We need the fixed axle of a wheel with a motor inside it. Measure along the axis from the rotor's open end, positive outward.

- Clamp: from −34 to −9, in a 12 mm slot, on two flats 10 mm apart.
- Bearings, 12 × 28 × 8 mm: at −6 to 2 and at 39.5 to 47.5. The inner one locates the rotor.
- Stator: 14 mm bore, 11.5 to 35.5, with a 4 × 4 × 16 mm key.
- Sensor board: 16.2 mm bore, inner face at 3.6. Its chip reads a ring on the rotor across 0.5 mm, so this place matters most.
- Motor cable: 5.5 mm, in from the clamped end; its cores leave sideways at about 7.5.

The wheel's centre is at 25.5 and takes up to 450 N. Motor torque peaks at 2 Nm and reverses. Quantity: 4,000 a year.

The sensor gap decides the layout. One 18.5 mm flange sets it: the inner bearing is pressed against a shoulder on one side at 2.0, and the board lies on the other at 3.6. Only that short distance on the axle enters the gap.

The inner bearing seat is 12.01 mm, a press fit. The outer is 11.99 mm, with 0.2 mm of end play, so that bearing floats.

A 6 mm bore, 45 mm deep, takes the cable, and a 5 mm cross hole lets the cores out. The outer end stays solid.

Bending is worst where the flats end: 450 × 34.5 = 15,500 Nmm over 137 mm³ is 113 MPa, which C45 carries without hardening.

The axle is turned from both ends. The flats, the 2.5 mm deep keyseat and the cross hole are milled. The seats are ground last, because their fits are in hundredths of a millimetre.

The model, in CadQuery:

```python
"""Axle."""

import cadquery as cq

BEARING_BORE = 12
BEARING_W = 8
CUP_FLOOR_Z = 39.5
STATOR_BORE = 14
STACK_Z = (11.5, 35.5)
SPIGOT_H = 2
AXLE_ENDS, AXLE_AF, AXLE_GRIP, COLLAR_D = (-34, 47), 10, 25, 16
AXLE_BORE, AXLE_BORE_L, LEAD_HOLE_D, LEAD_HOLE_Z = 6, 45, 5, 7.5  # cable way
KEY_W = 4
KEY_L = 16
KEY_SEAT = 2.5
BOARD_SEAT_D = 18.5
HEAD_H, HEAD_GAP = 1.1, 0.5  # the encoder chip, and its gap to the ring: 0.2 to 0.7 at the limits, of 0.8 allowed
BOARD_SEAT_Z = SPIGOT_H + HEAD_GAP + HEAD_H  # one flange of the axle sets the gap: the inner bearing lies on one side, the board on the other
PRESS, SEAT, SLIP, LEAD_IN = 0.03, 0.01, 0.04, 0.5  # interference, bearing seat, clearance, chamfer
END_PLAY = 0.2


def turned(profile):
    """A solid of revolution about z from points (radius, z)."""
    return cq.Workplane("XZ").polyline(profile).close().revolve(360, (0, 0, 0), (0, 1, 0))


def axle_outer_half():
    """From the outer end: bearing seat, stator seat, collar, and the flange that the sensor board lies on. This bearing floats on g6."""
    seat, stator, collar = (BEARING_BORE - SEAT) / 2, (STATOR_BORE + PRESS) / 2, COLLAR_D / 2
    end, shoulder = AXLE_ENDS[1], CUP_FLOOR_Z - END_PLAY
    return [(seat - LEAD_IN, end), (seat, end - LEAD_IN), (seat, shoulder), (stator - 0.3, shoulder), (stator, shoulder - 1), (stator, STACK_Z[0]),
            (collar - 0.3, STACK_Z[0]), (collar, STACK_Z[0] - 0.3), (collar, BOARD_SEAT_Z), (BOARD_SEAT_D / 2, BOARD_SEAT_Z)]


def axle_inner_half():
    """From the cable end: shank, bearing seat, shoulder, flange. This bearing is pressed on m5 against the shoulder, and locates the rotor."""
    seat, shank, collar = (BEARING_BORE + SEAT) / 2, (BEARING_BORE - SLIP) / 2, COLLAR_D / 2
    end, step, relief = AXLE_ENDS[0], SPIGOT_H - BEARING_W, SPIGOT_H + 0.3
    return [(shank - LEAD_IN, end), (shank, end + LEAD_IN), (shank, step - 1), (seat, step), (seat, SPIGOT_H), (collar, SPIGOT_H),
            (collar, relief), (BOARD_SEAT_D / 2, relief)]


cable_end = cq.Workplane("XY", origin=(0, 0, AXLE_ENDS[0]))
bore = cable_end.circle(AXLE_BORE / 2).extrude(AXLE_BORE_L)
flats = (
    cable_end.pushPoints([(0, -AXLE_AF / 2 - 2), (0, AXLE_AF / 2 + 2)])
    .rect(BEARING_BORE, 4)
    .extrude(AXLE_GRIP)
)
lead_hole = cq.Workplane("YZ").center(0, LEAD_HOLE_Z).circle(LEAD_HOLE_D / 2).extrude(COLLAR_D)
keyway = (
    cq.Workplane("YZ")
    .workplane(offset=STATOR_BORE / 2 - KEY_SEAT)
    .center(0, sum(STACK_Z) / 2)
    .slot2D(KEY_L, KEY_W, 90)
    .extrude(KEY_W)
)

axle = (
    turned([(0, AXLE_ENDS[1]), *axle_outer_half(), *axle_inner_half()[::-1], (0, AXLE_ENDS[0])])
    .cut(bore)
    .cut(flats)
    .cut(lead_hole)
    .cut(keyway)
)

result = axle
```
